The shoulder of our robot arm is a hollow casting with one corner left open for wiring. Design the lid for that corner.

The opening lies in one flat plane, the datum, about 200 mm long and 156 wide. u runs along its middle line from the centre, v across.
- The casting has M4 threads, 8 mm deep, at u, v = (−91, 0), (−58, ±51), (62, ±57) and (91, 0).
- A foam gasket, 1.5 mm thick, lies on the rim and should be squeezed to 1 mm, no more.
- The lid's outside carries on the casting's curved skin, which you get as a surface. It rises to about 84 mm over the plane.
- A lit lens, 94 x 14 mm and 3 thick, sits flush over the crown at u = 6, lengthwise along u but dipping 3 degrees toward +u.

People brush against it, and it is hosed now and then. It comes off for service. 20 a year.

A double-curved shell at 20 a year rules out a mould, so it is printed in PA12 powder, then filled and painted to match the casting.

The wall is 3 mm, as thick as the lens, so the lens fits flush in a slot with 0.1 mm of play all round. Glue in that gap holds the lens and keeps the water out. At the rim the skin meets the plane at a slant and would run out to a feather edge, so it ends in a square land 0.8 mm high.

Six M4 screws hold it. Round each, a collar 8 mm across stands 1 mm out of the underside and lands on the casting. The screws then clamp solid plastic, and the foam is squeezed to 1 mm, as long as that plastic isn't crushed. So they are tightened to 0.5 N m: that pulls about 0.5 / (0.2 x 0.004) = 625 N, or 21 MPa on the 29.5 mm² under a head, where PA12 yields at about 45. The 3 N m that is usual for an M4 in metal would pull six times as hard, and crush seat and collar.

The heads sit at the bottom of 8 mm wells, 4 mm above the casting, so short screws do even where the skin is high. The wells' mouths are rounded by 0.4 mm for hands and paint.

At four of the screws the skin is too low for a cap head, which is 4 mm high: its outer edge would stand about 2 mm out of the skin at u = −91, 1 mm at u = 91, and 0.4 mm at the two at u = −58, where people brush against it. So all six are button-head screws M4 x 10 (ISO 7380), 2.2 mm high, which stand out by 0.3 mm at most; as they are all alike, none can go back in the wrong place after service. Their heads are 7.6 mm across, so the wells are cleared to 8 mm after painting. The wells can't be much wider: at u = −91 the skin is only 0.4 mm above the head's seat at the well's outer side.

CAD program (CadQuery, mm):

```python
"""Shoulder cover, drawn in the shoulder's own frame: the opening's centre lies at (-11, 4, 0), u runs along (0.67, 0.74, 0), v along -z, and the cover rises along (-0.74, 0.67, 0)."""

import math
import cadquery as cq

CLEAR = {2.5: 2.9, 3: 3.4, 4: 4.5, 5: 5.5, 6: 6.6, 8: 9, 10: 11}
BUTTON_HEAD = {3: (5.7, 2), 4: (7.6, 2.5), 5: (9.5, 3), 6: (10.5, 4), 8: (14, 5)}  # ISO 7380: head, key
COVER_WALL = 3
GASKET = 1
SHOULDER_ROWS = ((78, -160, -78, -160, 78, 2), (78, -128, -78, -112, 78, 2), (78, -104, -78, -50, 78, 2), (79, -95, -78, 5, 78, 2), (82, -88, -77, 44, 78, 2.05),
                 (84, -85, -70, 64, 78, 2.15), (86, -83, -52, 73, 78, 2.5), (89, -81, -20, 76, 78, 2.8), (94, -79, 25, 78, 78, 2.6), (102, -78, 70, 78, 78, 2.15),
                 (111, -78, 100, 78, 78, 2), (124, -78, 124, 78, 78, 2))

# Where the cover parts from its link: from start to end in the link's plane, with the cover on the left. Screws: along the seam from its middle, and across.
START, END = cq.Vector(-78, -70), cq.Vector(56, 78)
SCREWS = [(-91, 0), (-58, 51), (-58, -51), (62, 57), (62, -57), (91, 0)]
BOLT = 4
LUG_D = 12
COVER_SEAT = 3
COLLAR_D = 8
RIM_LAND, WELL_R = 0.8, 0.4  # a cover's rim ends in a square land, and the mouths of its screw wells are rounded, so that no edge runs out thin
STRIP_AT, STRIP_L, STRIP_W, STRIP_DEPTH = (-42, 38), 94, 14, 4  # light strip over the shoulder's corner: a lens as thin as the cover
STRIP_PLAY = 0.1


def eased(rows, count):
    """Rows at even steps along the outer line, on curves that pass through the given ones and never overshoot them."""
    steps = [math.dist(a[2:4], b[2:4]) ** 0.6 for a, b in zip(rows, rows[1:])]
    rates = [[(v - u) / h for u, v in zip(a, b)] for a, b, h in zip(rows, rows[1:], steps)]
    slopes = [rates[0], *([2 * p * q / (p + q) if p * q > 0 else 0 for p, q in zip(a, b)] for a, b in zip(rates, rates[1:])), rates[-1]]
    out = []
    for i in range(count):
        s, k = i * sum(steps) / (count - 1), 0
        while k < len(steps) - 1 and s > steps[k]:
            s, k = s - steps[k], k + 1
        t, h = s / steps[k], steps[k]
        out.append([(1 + 2 * t) * (1 - t) ** 2 * a + t * (1 - t) ** 2 * h * p + t * t * (3 - 2 * t) * b + t * t * (t - 1) * h * q
                    for a, b, p, q in zip(rows[k], rows[k + 1], slopes[k], slopes[k + 1])])
    return out


def half_oval(inner, outer, half, full):
    """The half oval above the parting, from the outer to the inner point."""
    middle, across, points = (inner + outer) * 0.5, (outer - inner) * 0.5, []
    for k in range(13):
        c, s = math.cos(k * math.pi / 12), math.sin(k * math.pi / 12)
        power = full if c > 0 else 2
        size = (abs(c) ** power + abs(s) ** power) ** (1 / power)
        points.append(middle + across * (c / size) + cq.Vector(0, 0, half * s / size))
    rise = cq.Vector(0, 0, half * math.pi / 12)
    return cq.Edge.makeSpline(points, tangents=[rise, rise * -1], parameters=list(range(13)), scale=False)


def form(rows, wall=0):
    """The smooth body of a link; with a wall, the room inside it."""
    fine, arcs = eased(rows, round(2.2 * len(rows))), []
    for k, row in enumerate(fine):
        before, after = fine[max(k - 1, 0)], fine[min(k + 1, len(fine) - 1)]
        inner, outer = cq.Vector(*row[0:2]), cq.Vector(*row[2:4])
        way = (outer - inner).normalized()
        lean = [abs(way.cross((cq.Vector(*after[i:i + 2]) - cq.Vector(*before[i:i + 2])).normalized()).z) for i in (0, 2)]
        arcs.append(half_oval(inner + way * (wall / lean[0]), outer - way * (wall / lean[1]), row[4] - wall, row[5]))
    loft = cq.Solid.makeLoft([cq.Wire.assembleEdges([arc]) for arc in arcs])
    upper = next(face for face in loft.Faces() if face.geomType() == "BSPLINE")
    ends = [cq.Face.makeFromWires(cq.Wire.assembleEdges([arc, arc.mirror("XY")])) for arc in (arcs[0], arcs[-1])]
    shell = cq.Shell.makeShell([upper, upper.mirror("XY"), *ends])
    return cq.Workplane(obj=cq.Solid.makeSolid(shell).fix())


along = (END - START).normalized()
length = (END - START).Length
plane = cq.Plane(origin=(START + END) * 0.5, xDir=along, normal=cq.Vector(-along.y, along.x, 0))
seam = cq.Workplane(plane)

# A boss at each screw, running out into the wall
bosses = seam.workplane(offset=-1)
for u, v in SCREWS:
    angle = math.atan2(v * 2, u)
    bosses = bosses.moveTo(u + LUG_D / 2 * math.cos(angle), v + LUG_D / 2 * math.sin(angle)).slot2D(2 * LUG_D, LUG_D, math.degrees(angle))
bosses = bosses.extrude(COVER_SEAT + 29)
inside = form(SHOULDER_ROWS, COVER_WALL).cut(bosses)

# All of the skin on the cover's side of the seam, with the land along its rim
beyond = seam.workplane(offset=GASKET + RIM_LAND).box(length + 30, 200, 120, centered=(True, True, False))
cover = form(SHOULDER_ROWS).intersect(beyond)
land = cq.Solid.extrudeLinear(cover.faces("%PLANE").val(), plane.zDir * -RIM_LAND)
cover = cover.union(cq.Workplane(obj=land)).cut(inside)

# Collars, screw holes and wells
well = BUTTON_HEAD[BOLT][0] / 2 + 0.2  # a wider well would run out through the low skin at u = -91
cover = (
    cover
    .union(seam.pushPoints(SCREWS).circle(COLLAR_D / 2).extrude(GASKET + 0.5))
    .cut(seam.workplane(offset=-1).pushPoints(SCREWS).circle(CLEAR[BOLT] / 2).extrude(GASKET + COVER_SEAT + 1))
    .cut(seam.workplane(offset=GASKET + COVER_SEAT).pushPoints(SCREWS).circle(well).extrude(60))
)


def is_well_mouth(edge):
    """Whether an edge is where a screw well leaves the skin."""
    if edge.geomType() != "BSPLINE":
        return False
    at = plane.toLocalCoords(edge.positionAt(0.5))
    return any(abs(math.hypot(at.x - u, at.y - v) - well) < 0.01 for u, v in SCREWS)


cover = cover.edges().filter(is_well_mouth).fillet(WELL_R)

strip_room = (
    cq.Workplane(cq.Plane(origin=(*STRIP_AT, 0), xDir=(1, 1, 0), normal=(-1, 1, 0)))
    .workplane(offset=-STRIP_DEPTH - 1)
    .slot2D(STRIP_L + 2 * STRIP_PLAY, STRIP_W + 2 * STRIP_PLAY)
    .extrude(50)
)

result = cover.cut(strip_room)
```
